Close the right side of a tracked robot's watertight hull and carry both axles. Datum: outer face, midway between the axles; x forward, y up.

- Hull section: corners at (±260, ±61) and (±296, ±25). Aluminium pan and nose join it for good, 10 mm in.
- Front axle carrier at x 235: 54 mm spigot, four M4 on a 66 circle at 45°.
- Rear carrier at x -235: same spigot, sliding 1 forward, 4 back, with a 117 face seal. On a 104 circle M4 screws pass through at 70, 110, 250 and 290°, 4 mm dowels at 90 and 270°, into a drive case that slides with the carrier on the wall's inner face, as far forward as x -146.
- M4 at (-166, ±10), (0, -28) and (±116, -28); M6 at (±48, 30); inside, M3 at (±40, 0).
- Deck: six M4 down into the top, 82 apart, 4.5 in; gasket 7.5 to 14.5 in.
- Inside, a 13 mm vent.

Each wheel brings 500 N, 114 mm outboard. Thirty a year.

The wall has to hold two axles square, so I mill it from 20 mm 6061 plate to 10, which welds to pan and nose. With its ledge it is 16 deep, and the rest cleans up both faces. The axle seats are finished after welding, when the metal has stopped moving.

Full thickness is only needed round the axles and under screws. Between them I pocket 330 × 94 mm from the inside down to 3 mm, and leave 14 mm bosses for the outside fittings and a pad for the M3 screws. The vent is a 3 mm hole through the thin floor.

The front seat is a plain 54 mm bore. The rear one is a slot 54.1 wide with 5 mm of travel, and its screws and dowels get 4.6 mm slots of the same travel. With the carrier fully back, its seal reaches x -297, so the rear end runs to -300.

The deck's gasket overhangs a 10 mm wall by 4.5 mm. A ledge 6 wide and 4 thick inside the top edge carries it.

The model, in build123d:

```python
"""Right wall."""

import math
from build123d import *

WHEELBASE = 470
HULL_W = 290
HULL_R = 61  # axle to belly, nose and tail
HULL_FLAT = 25  # half a facet of the eight-sided ends
AXLE_Y = WHEELBASE / 2
LEAD_IN = 0.5
PITCH = {2.5: 0.45, 3: 0.5, 4: 0.7, 5: 0.8, 6: 1, 8: 1.25, 12: 1.5, 16: 1.5}  # ISO 261
CLEARANCE = {2.5: 2.9, 3: 3.4, 4: 4.5, 5: 5.5, 6: 6.6, 8: 8.4}  # ISO 273
X, Y, Z = Vector(1, 0, 0), Vector(0, 1, 0), Vector(0, 0, 1)
ON_BASE = (Align.CENTER, Align.CENTER, Align.MIN)
FEATURES = []  # the machined features of the piece being built, in order


def note(kind, **sizes):
    FEATURES.append(dict(kind=kind, **sizes))


def polar(radius, angle):
    return radius * math.cos(math.radians(angle)), radius * math.sin(math.radians(angle))


def level(spots, z):
    return [(x, y, z) for x, y in spots]


def circle(pcd, count, z, start=0, centre=(0, 0)):
    """The points of a bolt circle."""
    spots = [polar(pcd / 2, start + 360 * k / count) for k in range(count)]
    return [(centre[0] + x, centre[1] + y, z) for x, y in spots]


def outline(spots, radius=0, plane=Plane.XY):
    """A polygon with rounded corners; a third number in a point is that corner's own radius."""
    flat = [spot[:2] for spot in spots]
    clockwise = sum(a[0] * b[1] - a[1] * b[0] for a, b in zip(flat, flat[1:] + flat[:1])) < 0
    with BuildSketch(plane) as sketch:
        Polygon(*(flat[::-1] if clockwise else flat), align=None)
        for spot in spots:
            if r := spot[2] if len(spot) > 2 else radius:
                fillet(sketch.vertices().sort_by_distance((*spot[:2], 0))[0], r)
    return sketch.sketch


def cutter(profile, points, out):
    """Cuts a round profile of (radius, depth) at each point; out is the normal of the face."""
    edge = [(0, 0, 0), *[(r, 0, -depth) for r, depth in profile]]
    tool = Solid.revolve(Face(Wire.make_polygon(edge)), 360, Axis.Z)
    add([tool.moved(Location(Plane(point, z_dir=out))) for point in points], mode=Mode.SUBTRACT)


def drilled(points, out, d, depth, ream=False, sink=0):
    """Holes through a wall of that depth, countersunk to that diameter."""
    mouth = [(sink / 2, 0), (d / 2, (sink - d) / 2)] if sink else [(d / 2, 0)]
    cutter([*mouth, (d / 2, depth), (0, depth)], points, out)
    note("hole", points=points, out=out, d=d, depth=depth, through=True, ream=ream, **({"sink": sink} if sink else {}))


def clear(points, out, thread, depth):
    drilled(points, out, CLEARANCE[thread], depth)


def tapped(points, out, thread, depth, through=False, sink=0):
    """Tapped holes, countersunk to that diameter; a blind one is drilled two pitches deeper and ends in the drill's point."""
    core, floor = thread - PITCH[thread], depth + 2 * PITCH[thread]
    end = [(0, depth)] if through else [(core / 2, depth), (core / 2, floor), (0, floor + 0.3 * core)]
    mouth = [(sink / 2, 0), (thread / 2, (sink - thread) / 2)] if sink else [(thread / 2, 0)]
    cutter([*mouth, (thread / 2, depth), *end], points, out)
    note("hole", points=points, out=out, d=core, depth=depth if through else floor, through=through, tap=thread, tap_depth=depth, **({"sink": sink} if sink else {}))


def seat(point, out, d, depth, lead=LEAD_IN):
    """A bored seat with a lead-in."""
    cutter([(d / 2 + lead, 0), *([(d / 2, lead)] if lead else []), (d / 2, depth), (0, depth)], [point], out)
    note("seat", point=point, out=out, d=d, depth=depth, lead=lead)


WALL = 10
CARRIER_D = 54
CARRIER_PCD = 66
TRAVEL_MOTOR_ANGLE = 25
CASE_SCREWS, CASE_DOWELS = [[polar(52, angle - TRAVEL_MOTOR_ANGLE) for angle in angles] for angles in ((70, 110, 250, 290), (90, 270))]
HANDLE_SPAN = 96
HANDLE_UP = 30
BRACKET_SPOTS = [(x, -28) for x in (-116, 0, 116)]
SLACKEN, TAKE_UP = 1, 4  # the rear axle slides forward to take its track, and back to tension it: 10 mm of belt in all
JACK_BLOCK = (14, 32, 8.5)
JACK_BLOCK_SCREWS = [(0, -10), (0, 10)]
REAR_FLANGE_R = 60
JACK_BLOCK_X = REAR_FLANGE_R + SLACKEN + 1 + JACK_BLOCK[0] / 2  # from the rear axle


def round_axle(spots, z, x=0):
    """Points of the drive case, as they lie round the rear axle."""
    return [tuple(Vector(*spot, z).rotate(Axis.Z, TRAVEL_MOTOR_ANGLE) + X * x) for spot in spots]


END_Y = AXLE_Y + HULL_R
FLAT_Y = AXLE_Y + HULL_FLAT
PAN_T = 3
PAN_BEND = 4
LIP_Y = 242
LEDGE_W, LEDGE_T = 6, 4  # between the lips of pan and nose, which begin at LIP_Y, a ledge inside the wall carries the whole width of the deck's gasket
EDGE_X = 140.5
EDGE_SCREWS = [-205 + 82 * k for k in range(6)]
VENT_X = 130
CONTROLLER_SCREWS = [(-40, 0), (40, 0)]


def shifted(spots, centre):
    return [(centre[0] + x, centre[1] + y) for x, y in spots]


up = 1

bend = PAN_BEND + PAN_T
handle = [(side * HANDLE_SPAN / 2, up * HANDLE_UP) for side in (-1, 1)]
bracket = [(x, up * y) for x, y in BRACKET_SPOTS]
end = [(FLAT_Y, -HULL_R), (END_Y, -HULL_FLAT), (END_Y, HULL_FLAT), (FLAT_Y, HULL_R)]
with BuildPart() as wall:
    extrude(outline([*end, *[(-x - TAKE_UP, -y, bend) for x, y in end]]), -WALL)  # the rear carrier's O-ring stays on it
    with Locations((0, up * (HULL_R - LEDGE_T / 2), -WALL - LEDGE_W)):
        Box(2 * LIP_Y, LEDGE_T, LEDGE_W, align=ON_BASE)
    with BuildSketch(Plane.XY.offset(-WALL)):  # lightening pocket, with bosses and a pad for the traction controller
        with Locations((25, 0)):
            RectangleRounded(330, 94, 10)
        RectangleRounded(92, 22, 6, mode=Mode.SUBTRACT)
        with Locations(handle + bracket):
            Circle(7, mode=Mode.SUBTRACT)
    extrude(amount=WALL - 3, mode=Mode.SUBTRACT)
    seat((AXLE_Y, 0, 0), Z, CARRIER_D, WALL)
    tapped(circle(CARRIER_PCD, 4, 0, 45, (AXLE_Y, 0)), Z, 4, WALL, through=True)
    with BuildSketch():  # the rear carrier slides in them with its screws and dowels
        for spots, width in (([(0, 0)], CARRIER_D + 0.1), (CASE_SCREWS + CASE_DOWELS, 4.6)):
            with Locations(round_axle(spots, 0, (SLACKEN - TAKE_UP) / 2 - AXLE_Y)):
                SlotCenterToCenter(SLACKEN + TAKE_UP, width)
    extrude(amount=-WALL, mode=Mode.SUBTRACT)
    tapped(level(shifted(JACK_BLOCK_SCREWS, (JACK_BLOCK_X - AXLE_Y, 0)), 0), Z, 4, 6.5)
    tapped(level(CONTROLLER_SCREWS, -WALL), -Z, 3, 6)
    clear(level(handle, 0), Z, 6, WALL)
    drilled([(VENT_X, 0, 0)], Z, 3, 3)
    tapped(level(bracket, 0), Z, 4, WALL, through=True)
    tapped([(x, up * HULL_R, EDGE_X - HULL_W / 2) for x in EDGE_SCREWS], Y * up, 4, 9)

result = wall.part
```
